Gloved hands twist a single-pole power connector by its rubber grip, with up to 5 N m. The twist reaches the brass contact inside through one 8 mm nylon screw, set radially 8.5 mm behind the grip's front edge. Alone, the screw would tear the rubber. A ring buried in the grip, round the contact, has to prevent that.

The contact is 24 mm in diameter, slides in from the front and reaches 51 mm behind that edge. It can be live at 120 V to earth. The grip is about 42 mm across where it is thinnest over the ring, and 80 mm long. Its rubber is moulded over the ring, hot and under pressure, and the screw's head later squeezes the rubber against the ring's outside. An adapter has five such connectors, which makes 25,000 rings a year.

At the contact's surface 5 N m is 5,000/12 = 417 N, all on one screw. The ring spreads it into the rubber. I mould it in flame-retardant glass-filled PA6: it insulates, and it keeps its shape while hot rubber is pressed round it.

The wall is 2.7 mm. The screw presses 5,000/13.6 = 368 N on 8 x 2.7 mm of it: 17 MPa. With 30 mm outside, about 6 mm of rubber still covers the wall. A length of 24 mm gives it some 2,200 mm² of outer surface, so if the rubber clings evenly it is sheared by only 5,000/15/2,200 = 0.15 MPa.

But nothing here makes sure that it clings. Only rubber made to bond to nylon does so. Unbonded, a smooth, round ring would slip in the rubber and leave the whole twist to the screw, which would press on the rubber with 5,000/18/(8 x 6) = 5.8 MPa. So the ring has six lengthwise ribs on its outside, 2 mm high and evenly spaced, with the screw midway between two of them. They are 2 mm wide in front and 1.6 mm at the back, so that they leave the mould. They press on the rubber with 5,000/16/(6 x 2 x 24) = 1.1 MPa, and about 4 mm of it still covers them.

The screw's hole is 8.2 mm, for a free fit, and lies 4.4 mm from the front edge. The bore narrows from 24.5 mm in front to 24.1 mm at the back. This leads the contact in, centres it at the rear and lets the mould's core draw out.

The model, in FreeCAD:

```python
"""Reinforcing ring."""

import math
import FreeCAD as App
import Part
from FreeCAD import Vector

DRAFT = math.tan(math.radians(0.5))
RETAIN_Z = -8.5
RETAIN_D = 8
RING_D, RING_FRONT, RING_BACK = 30, 0, -24
RIBS, RIB_H, RIB_W = 6, 2, 2  # they key the ring into the rubber; the width is in front
CONTACT_D = 24
BORE_R = CONTACT_D / 2 + 0.05  # of the ring at its back, and of the grip behind it
MOUTH_R = BORE_R + DRAFT * (RING_FRONT - RING_BACK)


def make_reinforcing_ring():
    back = Vector(0, 0, RING_BACK)
    length = RING_FRONT - RING_BACK
    ring = Part.makeCone(RING_D / 2 - 0.25, RING_D / 2, length, back)
    tips = Part.makeCone(RING_D / 2 + RIB_H - 0.25, RING_D / 2 + RIB_H, length, back)
    front_y, back_y = RIB_W / 2, RIB_W / 2 - DRAFT * length  # the ribs narrow to the back, to leave the mould
    corners = [(-back_y, RING_BACK), (back_y, RING_BACK), (front_y, RING_FRONT), (-front_y, RING_FRONT), (-back_y, RING_BACK)]
    plan = Part.Face(Part.makePolygon([Vector(0, y, z) for y, z in corners]))
    for k in range(RIBS):
        rib = plan.extrude(Vector(RING_D, 0, 0))
        rib.rotate(Vector(0, 0, 0), Vector(0, 0, 1), (k + 0.5) * 360 / RIBS)  # the screw lies midway between two
        ring = ring.fuse(rib.common(tips))
    ring = ring.removeSplitter()
    bore = Part.makeCone(BORE_R, MOUTH_R, length, back)
    retain = Part.makeCylinder((RETAIN_D + 0.2) / 2, RING_D, Vector(0, 0, RETAIN_Z), Vector(1, 0, 0))
    return ring.cut(bore).cut(retain)


result = make_reinforcing_ring()
Part.show(result)
```
